Under the water well of a food warmer, this piece passes heat from a 200 W heater, 110 mm across and centred, into the well's thin stainless floor. It must also bring the floor's temperature to two sensors outside the heater if the well boils dry. The floor is flat for 193 mm across. Positions are from its centre, x to the right and y to the rear. M4 studs with 5.5 mm shoulders stand on the floor at x ±74, y 0 and at x 0, y −64. An earth stud at x −45, y 62 takes a ring terminal and a 10 mm flange nut directly on its shoulder, with its lead running outward to the rear. A cut-out is fixed by two M3 studs at x ±12, y 66. A 70 mm long bulb lies across at y −86. The heater is pressed on with up to 69 N and runs at about 140 °C. 4,000 a year.

Sideways conduction decides the material. Aluminium 5052 at 1.9 mm gives 138 × 1.9 = 262 mW/K, against 16 × 0.76 = 12 for the stainless floor, about 20 times as much. The sensors therefore follow the floor even though they sit outside the heater.

The disc is 188 mm across. It stays on the flat of the floor, and still covers the bulb's full length: the bulb's ends lie 93 mm from the centre.

Three 7 mm holes clear the studs' shoulders, so the disc can lie flat. At the earth stud a slot, 16 mm wide, runs out to the edge. It lets the terminal sit on its stud without aluminium in the earth joint, and gives the lead a way out. Two 3 mm holes take self-clinching studs for the cut-out, whose heads end flush.

The outline is laser-cut, the small holes are drilled, and the disc is tumbled, since a burr would hold it off the floor.

The model, in CadQuery:

```python
"""Heat spreader."""

import cadquery as cq

SPREADER_D, SPREADER_T, STUD_HOLE_D, EARTH_NOTCH = 188, 1.9, 7, 16  # its holes clear the weld studs' shoulders
STUD_PITCH = 148
PROTECTOR_Y = 66
PROTECTOR_PITCH = 24
BULB_Y = -86
CLIP_STUD = 22
WELL_EARTH = (-45, 62)
CLINCH_D = 3


def spreader_outline():
    """Disc between the well's floor and the heater; it carries the heater's temperature to the cut-out and the bulb."""
    notch = cq.Sketch().rect(EARTH_NOTCH, SPREADER_D).vertices().fillet(5).reset()
    return (
        cq.Sketch()
        .circle(SPREADER_D / 2)
        .push([(WELL_EARTH[0], WELL_EARTH[1] - EARTH_NOTCH / 2 + SPREADER_D / 2)])
        .face(notch, mode="s")
        .reset()
        .push([(-STUD_PITCH / 2, 0), (STUD_PITCH / 2, 0), (0, BULB_Y + CLIP_STUD)])
        .circle(STUD_HOLE_D / 2, mode="s")
        .reset()
    )


spreader = (
    cq.Workplane("XY")
    .placeSketch(spreader_outline())
    .extrude(SPREADER_T)
    .faces(">Z")
    .workplane(origin=(0, PROTECTOR_Y, 0))
    .rarray(PROTECTOR_PITCH, 1, 2, 1)
    .hole(CLINCH_D)
)

result = spreader
```
